In the middle of a spin washer's bowl, this piece joins the lower bearing housing to the upper one. Their shoulders are 856 mm apart and will be turned to match its outside; each housing has a spigot 78.6 mm in diameter and 8 mm long that enters it. A 60 mm shaft turns inside and must stay dry. Spray tubes stand around it, their inner faces 70 mm from the axis. A 16 mm sensor boss and a 4 mm cable stay are welded to its outside, 835 and 700 mm above the lower shoulder. With one carrier missing, the rotor pulls sideways at the upper bearing, 906 mm above the lower shoulder, with 200 N; the top may then give 0.3 mm at most. Outside it meets water at 60 °C with surfactant. Thirty a year.

Stiffness decides this one. The spigots want a bore of 79 mm, which also leaves 9.5 mm round the shaft, so the wall is the free size. At 5 mm, 89 mm outside, the second moment of area is 1.17 million mm⁴. Taken as fixed at its foot, the column's top moves 0.22 mm under the 200 N. A 3 mm wall would let it move 0.39 mm, which is too much. The stress is only 7 MPa.

Seamless or welded 316L tube resists the wash water and can be welded all round to both housings, which keeps the inside dry. It needs two square saw cuts 856 mm apart and a light cut inside each end: the bore of stock tube can be a millimetre off, and welded tube has a seam inside, so a 78.6 mm spigot might not enter. Bore each end round, 10 mm deep, to 79 mm or as little over as cleans it up, and turn its spigot 0.4 mm smaller. The spigots then centre the joints, and the bearing seats can be bored after welding. The outside stays 25 mm clear of the spray tubes.

The part in OpenSCAD (millimetres):

```openscad
// Column tube.

$fn = 192;

COLUMN_D = 89;
COLUMN_BORE = 79;
COLUMN_Z = [700, 1556];

t = COLUMN_Z[1] - COLUMN_Z[0];

linear_extrude(height = t)
    difference() {
        circle(d = COLUMN_D);
        circle(d = COLUMN_BORE);
    }
```
